A 0.18 kW four-pole induction motor needs the conductors of its rotor: they fill 22 closed, pear-shaped slots in a laminated core 60 mm long and 57.4 mm across when ground, each slot reaching from 15.75 to 28.3 mm radius, 1.5 mm wide inside and 4.2 mm outside, and skewed by 15 degrees over the length. Beyond the core they must join all slots electrically, clear a 24 mm shaft and stay inside the 58 mm stator bore. At 1.23 Nm on 50 Hz the rotor should run near 1,400 rpm, and it must be possible to balance it; 20,000 are made a year, and our die foundry pours one aluminium alloy.

Closed, skewed slots can't take loose bars, so bars and end rings are die-cast in one shot through the core, which stays in place for good. The alloy is the foundry's A380. It conducts less than half as well as pure aluminium, which means more slip, so the metal is generous.

Each bar has about 35 mm². With 22 bars and two pole pairs a ring carries 1 / (2 sin(360° / 22)) = 1.8 times the bar current, so 63 mm² would load it equally. The rings are 7 mm thick, from 27 to 57 mm across: about 100 mm², and cooler than the bars. They clear the shaft by 1.5 mm and the stator bore by 0.5 mm. Their sides taper so the die releases.

Eight pegs on each ring, 7 mm across and 3 mm high, are there to be drilled when the rotor is balanced; one also takes the gate. I estimate 1,365 to 1,385 rpm at full load, to be tested.

The model, in build123d:

```python
"""Rotor cage."""

from math import cos, radians, sin
from build123d import *

CORE_L = 60
BARS, SKEW, PEG, PEG_CIRCLE, PEGS = 22, 15, (7, 3), 23, 8  # the pegs are drilled to balance the rotor
BAR, END_RING = [(16.5, 1.5), (26.2, 4.2)], (27, 57, 7)


def level(z):
    return Plane.XY.offset(z)


def circle_of(radius, start=0, count=4):
    return [(radius * cos(radians(start + 360 * k / count)), radius * sin(radians(start + 360 * k / count))) for k in range(count)]


def turned(profile, mode=Mode.ADD):
    """Revolves an outline of (diameter, z) about Z."""
    with BuildSketch(Plane.XZ) as section:
        Polygon(*[(d / 2, z) for d, z in profile])
    revolve(section.sketch, Axis.Z, mode=mode)


def tapered(sketch, z0, z1, angle=0, mode=Mode.ADD, plane=Plane.XY, round_off=0):
    """Extrudes a sketch from z0 to z1; it narrows by the draft angle on the way."""
    bodies = []
    for face in sketch.faces():
        with BuildPart() as body:
            extrude(level(z0) * face, z1 - z0, dir=(0, 0, 1))
            if angle:
                draft(body.faces().filter_by(Plane.XY, reverse=True), Plane((0, 0, z0), z_dir=(0, 0, z1 - z0)), angle)
            if round_off:
                fillet(body.edges().group_by(Axis.Z)[-(z1 > z0)], round_off)
        bodies.append(plane * body.part)
    add(bodies, mode=mode)


def disc(d, z0, z1, at=((0, 0),), angle=0, mode=Mode.ADD, plane=Plane.XY):
    """Round bosses or holes from z0 to z1."""
    with BuildSketch() as section:
        with Locations(*at):
            Circle(d / 2)
    tapered(section.sketch, z0, z1, angle, mode, plane)


def rotor_bar():
    """Pear-shaped, between parallel-sided teeth."""
    (inner, narrow), (outer, wide) = BAR
    with BuildSketch() as section:
        with BuildLine():
            for side in (1, -1):
                Line((inner, side * narrow / 2), (outer, side * wide / 2))
            for r, half in ((inner, -narrow / 2), (outer, wide / 2)):
                ThreePointArc((r, half), (r + half, 0), (r, -half))
        make_face()
    return Solid.extrude_linear_with_rotation(section.face(), (0, 0, 0), (0, 0, CORE_L), SKEW)


def end_rings():
    bore, outside, thick = END_RING
    with BuildPart() as rings:
        for z, way in ((0, -1), (CORE_L, 1)):
            end = z + way * thick
            turned([(bore, z), (outside, z), (outside - 1, end), (bore + 1, end)])
            disc(PEG[0], end, end + way * PEG[1], circle_of(PEG_CIRCLE, count=PEGS), 5)
    return rings.part


bar = rotor_bar()
with BuildPart() as cage:
    add(end_rings())
    with PolarLocations(0, BARS):
        add(bar)

result = cage.part
```
